The rod runs through a gripper's hollow spindle and pulls the jaws shut. A turning steel screw moves it. Positions are from the spindle's flange face, plus toward the jaws, with the jaws shut.
- Pull of 1,000 N, 1,200 at peak.
- Travel: 24.9 mm forward to open, and 1 mm back past shut.
- Screw M6, pitch 1, its tip at −94.1; its thread starts at −136.5.
- Spindle bore 10.1 mm, then reamed to 10.5 from −42 to −4.5.
- Gripper bore 8 mm from −3 to +43.4; the rod stays inside it.
- A 4 mm cross pin at +11.6 drives the jaw links and must not work loose. It slides in a 4.1 mm slot through the gripper, which keeps the rod from turning.
- Water must not pass along the rod into the wrist.
- 20 a year.

The rod is its own nut, so it is phosphor bronze, which runs well on a steel screw. It is turned from 10 mm bar, 146.6 mm long.

The M6 thread goes deep enough for full travel plus the extra 1 mm. With the jaws open, 10 mm still engages.

The front is 7.95 mm to run in the gripper's bore. That step lies at −33 and moves to −8 at most, so it never meets the bore's face at −3. The weakest section is at the cross pin: about 19 mm² is left, and 1,200 / 19 = 63 MPa. A thread in the nose takes a set screw that locks the pin; it goes in with thread lock, as a dry one could shake loose.

A groove at −37, 8.1 mm at its floor, holds an O-ring of 1.5 mm cord. In the 10.5 bore it is squeezed to 1.2, and it stays in the reamed length throughout.

The model, in build123d:

```python
"""Push rod, lying along z with its nose up, drawn with the jaws shut.

z = 0 is 77 mm behind the spindle's flange face: the brief's -33 is z = 44 here.
"""

import math
from functools import cache
from build123d import *

UP = (0, 0, 1)
DOWN = (0, 0, -1)
AHEAD = (1, 0, 0)
UNDER = (Align.CENTER, Align.CENTER, Align.MAX)
ADD, CUT = Mode.ADD, Mode.SUBTRACT
PITCH = {2: 0.4, 2.5: 0.45, 3: 0.5, 4: 0.7, 5: 0.8, 6: 1, 8: 1.25, 10: 1.5, 12: 1.75}  # ISO 261 coarse threads
LEAD_IN = 0.3  # chamfer on seats, spigots and shaft ends


def at(x=0, y=0, z=0, way=UP):
    """A place whose z axis points along way: out of the work, as a screw's head does."""
    return Location(Plane((x, y, z), x_dir=UP if abs(way[0]) == 1 else AHEAD, z_dir=way))


def oblong(x0, x1, y0, y1, r=0):
    return [(x, y, r) if r else (x, y) for x, y in ((x0, y0), (x1, y0), (x1, y1), (x0, y1))]


PIVOT_X = 101
DRIVE_Y = 27
SHUT = -19.5
OPEN = 30
ROD_TRAVEL = 2 * DRIVE_Y * math.tan(math.radians((OPEN - SHUT) / 2))
ROD_SQUEEZE = 1  # the rod can draw back so far past shut, to take up the play and spring of the links
ROD_PIN = PIVOT_X - ROD_TRAVEL / 2
ROD_NOSE = ROD_PIN + 6
ROD_REAR = -52
ROD_RING_Z = 40
ROD_GROOVE_D = 8.1
ROD_GROOVE_W = 2
RING_BORE = 10.5


def turned(*section, mode=ADD, place=Location()):
    """Revolves a half section of (radius, z) corners about z; a third number rounds that corner."""
    with BuildSketch(Plane(place * Location(Plane.XZ)), mode=Mode.PRIVATE) as half:
        add(outline(*section))
    revolve(half.sketch, Axis(place), mode=mode)


def outline(*corners):
    """A face through (x, y) corners; a third number rounds that corner."""
    points = [c[:2] for c in corners]
    if sum(a[0] * b[1] - a[1] * b[0] for a, b in zip(points, points[1:] + points[:1])) < 0:
        points.reverse()
    face = Face(Wire.make_polygon([(*p, 0) for p in points]))
    for x, y, r in (c for c in corners if len(c) == 3):
        face = face.fillet_2d(r, [face.vertices().sort_by_distance((x, y, 0))[0]])
    return face


def drill(places, d, depth):
    with Locations(*places):
        Cylinder(d / 2, depth, align=UNDER, mode=CUT)


def tap(places, m, engaged):
    """A blind thread for a screw that enters so far: the tap runs on by 1.5 pitches, and its drill by 2 more."""
    drill(places, m, engaged + 1.5 * PITCH[m])
    drill(places, round((m - PITCH[m]) * 20) / 20, engaged + 3.5 * PITCH[m])


def steps(*runs, c=LEAD_IN):
    """The outside of a shaft from (diameter, z0, z1) runs in rising z, each outer corner chamfered."""
    corners = []
    for k, (d, z0, z1) in enumerate(runs):
        before, after = runs[k - 1][0] if k else 0, runs[k + 1][0] if k + 1 < len(runs) else 0
        corners += [(d / 2 - c, z0), (d / 2, z0 + c)] if d - before > 3 * c else [(d / 2, z0)]
        corners += [(d / 2, z1 - c), (d / 2 - c, z1)] if d - after > 3 * c else [(d / 2, z1)]
    return corners


def shaft(*runs, c=LEAD_IN, place=Location()):
    turned((0, runs[0][1]), *steps(*runs, c=c), (0, runs[-1][2]), place=place)


@cache
def make_push_rod():  # its tapped end is the nut
    with BuildPart() as rod:
        shaft((10, ROD_REAR, 44), (7.95, 44, ROD_NOSE))
        turned(*oblong(ROD_GROOVE_D / 2, RING_BORE / 2, ROD_RING_Z - ROD_GROOVE_W / 2, ROD_RING_Z + ROD_GROOVE_W / 2), mode=CUT)
        tap([at(z=ROD_REAR, way=DOWN)], 6, ROD_TRAVEL + ROD_SQUEEZE + 10)
        drill([at(4, 0, ROD_PIN, AHEAD)], 4.02, 8)
        drill([at(z=ROD_NOSE)], 3, ROD_NOSE - ROD_PIN)  # a set screw holds the pin
    return rod.part


result = make_push_rod()
```
